A pool-floor robot with only 1.1 N of push rolls on four free wheels, 200,000 a year in all. Each turns on a fixed acetal axle, 7.4 mm across, with slots up to 3.2 mm wide along its top and underside, whose centre stands 22.5 mm above the floor; a fork's cheeks stand 21.3 mm apart at the hub, and its plate lies 25 mm above the axle. The water is chlorinated and carries sand. In the water a wheel bears one or two newtons, but a robot set down full of water can put 70 N on one.

Low friction and tolerance of sand matter more than strength here. The wheel is moulded in acetal and runs straight on the axle. The bore is 7.7 mm at its middle and opens toward both ends, so it has at least 0.3 mm of play for grit to wash out, and draft for two core pins.

The hub is 20.6 mm long, 0.35 mm short of each cheek. Over a slot the axle bears on 7.4 - 3.2 = 4.2 mm of its width. The hub's chamfers leave 9.9 mm of bearing to each side of its middle. At 70 N it sees 70 / (4.2 x 2 x 9.9) = 0.8 MPa on average, and the end near the tread sees some 2 x 70 / (4.2 x 3 x (9.9 - 7.75)) = 5.2 MPa, still far below acetal's yield stress of about 60 MPa. The tread is 45 mm across and only 3.5 mm wide, with rounded edges, at one end of a 37.5 mm drum. Its middle lies 7.75 mm off centre, still inside the 9.9 mm on which the hub bears to that side, so the load doesn't tip the wheel off its bearing.

A 2.5 mm web and six 1.5 mm ribs on each side join hub and rim without thick sections. The mould parts round the middle of the tread.

The part in FreeCAD (millimetres):

```python
"""Wheel, built about the middle of its hub: Z runs along the axle, and the tread is at the -Z end."""

import math

import FreeCAD as App
import Part
from FreeCAD import Vector

WHEEL_R, TREAD_W, DRUM_R, WHEEL_W = 22.5, 3.5, 18.75, 19
AXLE_D = 7.4
CHEEK_IN = 10.6


def rib(x0, x1, y0, y1, root, tip, draft=0.6):
    """A drafted rib or wall with that footprint at its root."""
    wires = []
    for z in (root, tip):
        d = abs(z - root) * math.tan(math.radians(draft))
        wires.append(Part.makePolygon([
            Vector(x0 + d, y0 + d, z), Vector(x1 - d, y0 + d, z),
            Vector(x1 - d, y1 - d, z), Vector(x0 + d, y1 - d, z),
            Vector(x0 + d, y0 + d, z)]))
    return Part.makeLoft(wires, True, True)


half, hub, rim, boss = WHEEL_W / 2, CHEEK_IN - 0.3, DRUM_R - 2.8, AXLE_D / 2 + 2.5
bore = AXLE_D / 2 + 0.15
section = [
    (bore + 0.5, -hub), (boss, -hub), (boss + 0.2, -3.5), (rim - 0.2, -3.5),
    (rim, -half), (WHEEL_R, -half), (WHEEL_R, TREAD_W - half), (DRUM_R + 0.1, TREAD_W - half),
    (DRUM_R - 0.1, half), (rim, half), (rim - 0.2, -1), (boss + 0.2, -1),
    (boss, hub), (bore + 0.5, hub), (bore + 0.1, hub - 0.4), (bore, 0), (bore + 0.1, 0.4 - hub),
]
profile = Part.makePolygon([Vector(x, 0, z) for x, z in section + section[:1]])
wheel = Part.Face(profile).revolve(Vector(0, 0, 0), Vector(0, 0, 1), 360)

tread_edges = [e for e in wheel.Edges
               if isinstance(e.Curve, Part.Circle) and abs(e.Curve.Radius - WHEEL_R) < 1e-4]
wheel = wheel.makeFillet(1.4, tread_edges)

ribs = []
for i in range(6):
    for tip in (half - 1, 1 - half):
        spoke = rib(boss - 0.5, rim + 0.5, -0.75, 0.75, -2, tip)
        ribs.append(spoke.rotated(Vector(0, 0, 0), Vector(0, 0, 1), i * 60))
wheel = wheel.multiFuse(ribs).removeSplitter()

result = wheel
Part.show(result)
```
